On a removable syringe needle, this part takes the push of the clamping nut and passes it to a soft sealing ferrule. All positions run forwards from the needle's tail. The needle is 0.71 mm tube with a ground waist, 0.6 mm across, from 3.8 to 5.8 mm. The nut's floor stands at 6.6 mm and has a hole countersunk to 2.0 mm. A 2.5 mm socket, open from 0.35 to 4.9 mm, must guide the part. The ferrule's rim bears on it at 1.2 mm, and the ferrule's 1.55 mm stub reaches 1.4 mm further forwards; the ferrule has to come out with the needle. The push is up to 230 N, and the part may never slip on the tube. It is exposed to solvents and 115 °C. Make 10,000 a year.

The hub must lock on thin tube without glue, so it is crimped. I turn it from 304 stainless, which is ductile enough, with a 0.75 mm hole that slips over the tube.

Only a neck 2 mm long is squeezed, from 1.5 mm down to 1.43 mm outside, and it closes into the 0.6 mm waist. The collars on either side keep their 2.47 mm size. The rear collar, 2.6 mm long, guides the hub in the socket with 0.03 mm of play; the front one, 0.8 mm thick, takes the nut. The neck is the smallest section: 230 / 1.33 = 173 MPa.

The rear face has a pocket 1.5 mm across and 1.5 mm deep. The ferrule's stub is 0.05 mm larger, so it is held by its press fit, and a 0.1 mm chamfer leads it in.

The part in build123d (millimetres):

```python
"""Needle hub. z = 0 is the needle's tail and z runs to the rear, so positions forwards of the tail are negative."""

from math import sqrt
from build123d import *

SOCKET_D = 2.5
EDGE = 0.1  # broken edges
NUT_L = 5
NUT_REAR = -2.4
NUT_WALL = 0.8
NUT_FRONT = NUT_REAR - NUT_L
NUT_FLOOR = NUT_FRONT + NUT_WALL
HUB_D, HUB_BORE, HUB_REAR = SOCKET_D - 0.03, 0.75, -1.2
NECK_D, NECK_L, NECK_FRONT = 1.5, 2, NUT_FLOOR + 0.8  # only this neck is crimped
WAIST_D = 0.6  # on the tube: the neck is closed into it, which places and locks the hub
CRIMP_D = sqrt(NECK_D**2 - HUB_BORE**2 + WAIST_D**2)
POCKET_D, POCKET_L = 1.5, 1.5  # holds the ferrule, which so comes out with the needle


def rims(body, d):
    """The round edges of diameter d, from front to rear."""
    return body.edges().filter_by(GeomType.CIRCLE).filter_by(lambda e: abs(2 * e.radius - d) < 1e-4).sort_by(Axis.Z)


neck_d = CRIMP_D
neck_bore = WAIST_D

with BuildPart() as hub:
    with BuildSketch(Plane.XY.offset(NUT_FLOOR)):
        Circle(HUB_D / 2)
        Circle(HUB_BORE / 2, mode=Mode.SUBTRACT)
    extrude(amount=HUB_REAR - NUT_FLOOR)
    with BuildSketch(Plane.XY.offset(NECK_FRONT)):
        Circle(HUB_D / 2)
    extrude(amount=NECK_L, mode=Mode.SUBTRACT)
    with BuildSketch(Plane.XY.offset(NECK_FRONT)):
        Circle(neck_d / 2)
        Circle(neck_bore / 2, mode=Mode.SUBTRACT)
    extrude(amount=NECK_L)
    with BuildSketch(Plane.XY.offset(HUB_REAR)):
        Circle(POCKET_D / 2)
    extrude(amount=-POCKET_L, mode=Mode.SUBTRACT)
    chamfer(rims(hub, POCKET_D)[-1], EDGE)

result = hub.part
```
